Purpose: to join standard Luer dispensing tips to the outlet of a glue valve, and to be replaceable when the cone is damaged.

Zero is the end face of the valve's outlet boss, 14.5 mm across.
- Into the boss: G1/8 thread, 12.5 deep, then a flat floor at 14 with a 5.1 opening. A 5 x 1.5 O-ring seals at that floor, so that glue stays out of the thread.
- Outward: a tip with a female Luer hub to ISO 80369-7, drawn on by a nut with an M9 x 0.75 thread, 7.5 long. The nut's far end lies 25.2 from zero and may be knocked sideways with 100 N.

Glue passes at up to 30 kgf/cm², mostly epoxies and silicones. Its spanner flats may be no wider than the boss. We need 1,500 a year.

Everything here is round except the spanner flats, so I turn it from 12 mm hexagon brass bar, C360, and plate it. Turned down to 13.6 mm, the corners stay inside the boss.

The inner end has a shoulder at 12.85 mm. It squeezes the O-ring from 1.5 to 1.15 mm against the floor, while a 5 mm pilot centres ring and adapter.

Outside the 5.5 mm hexagon come 7 mm for the M9 thread and its relief, then an 8.5 mm Luer cone with 6% taper. The passage is 3 mm for most of its length, but 2.5 mm through the M9 thread and the cone. That leaves about 0.7 mm of wall near the cone's end, where 3 mm would leave 0.5.

The knock bends the 8.4 mm neck at the boss: 100 × 25.2 / 57 = 44 MPa, low for brass.

The part in CadQuery (millimetres):

```python
"""Adapter."""

from math import cos, radians, tan
import cadquery as cq

M9F = (9, 0.75, 8.25)
G18 = (9.73, 0.907, 8.8)  # ISO 228 G1/8
edge = 0.2  # broken edges and seams
lead = 0.3  # lead-in on spigots, bores and shaft ends
drill_angle = 140
run_out = 1.5  # tap drill beyond a full thread
adapter_ring = (5, 1.5)
face_seal_h = 1.15  # face recess for a 1.5 cord
boss_l = 14.5
outlet_thread_l = 12.5
outlet_floor = -boss_l + outlet_thread_l + run_out
adapter_af = 12
adapter_corner_d = 13.6
adapter_hex_h = 5.5
adapter_neck_d, adapter_neck_l, adapter_thread_l = 8.4, 1.5, 11.2
adapter_shoulder = outlet_floor + boss_l - face_seal_h
adapter_pilot_l = 2
adapter_bore, adapter_bore_l, luer_bore = 3, 21, 2.5
nose_neck_d, nose_neck_l, nose_l = 7.8, 1.2, 7
luer_d, luer_l, luer_taper = 3.96, 8.5, 0.06  # male Luer cone to ISO 80369-7, 4 across at 0.75 from its end
luer_end = -adapter_hex_h - nose_l - luer_l


def point(d):
    """Length of a drill's point."""
    return d / 2 / tan(radians(drill_angle / 2))


def turned(*corners):
    """Solid turned about Z, its half section through corners given as (diameter, z)."""
    return cq.Workplane("XZ").polyline([(d / 2, z) for d, z in corners]).close().revolve(360, (0, 0), (0, 1))


def hexagon(af, corners, height):
    """A hexagon on z = 0 with turned corners, chamfered at 30 degrees on top."""
    drop = (corners - af) / 2 * tan(radians(30))
    prism = cq.Workplane("XY").polygon(6, af / cos(radians(30))).extrude(height)
    return prism.intersect(turned((0, 0), (corners, 0), (corners, height - drop), (af, height), (0, height)))


pilot_d, top = adapter_ring[0], adapter_shoulder + adapter_pilot_l
neck, nose = -adapter_hex_h - nose_neck_l, -adapter_hex_h - nose_l

# G1/8 stud, seal shoulder and pilot
stud = turned((0, 0), (adapter_neck_d, 0), (adapter_neck_d, adapter_neck_l), (G18[0], adapter_neck_l), (G18[0], adapter_thread_l - (G18[0] - adapter_neck_d) / 2),
              (adapter_neck_d, adapter_thread_l), (adapter_neck_d, adapter_shoulder), (pilot_d, adapter_shoulder), (pilot_d, top - lead),
              (pilot_d - 2 * lead, top), (0, top))

# thread for the tip nut and Luer cone
tip = turned((0, -adapter_hex_h), (nose_neck_d, -adapter_hex_h), (nose_neck_d, neck), (M9F[0], neck), (M9F[0], nose + (M9F[0] - nose_neck_d) / 2),
             (nose_neck_d, nose), (luer_d + luer_taper * luer_l, nose), (luer_d + luer_taper * edge, luer_end + edge), (luer_d - 2 * edge, luer_end), (0, luer_end))

bore = turned((0, top), (adapter_bore, top), (adapter_bore, top - adapter_bore_l), (0, top - adapter_bore_l - point(adapter_bore)))

result = (
    hexagon(adapter_af, adapter_corner_d, adapter_hex_h)
    .rotate((0, 0, 0), (1, 0, 0), 180)
    .union(stud)
    .union(tip)
    .cut(bore)
    .faces("<Z")
    .workplane(origin=(0, 0, luer_end))
    .hole(luer_bore)
)
```
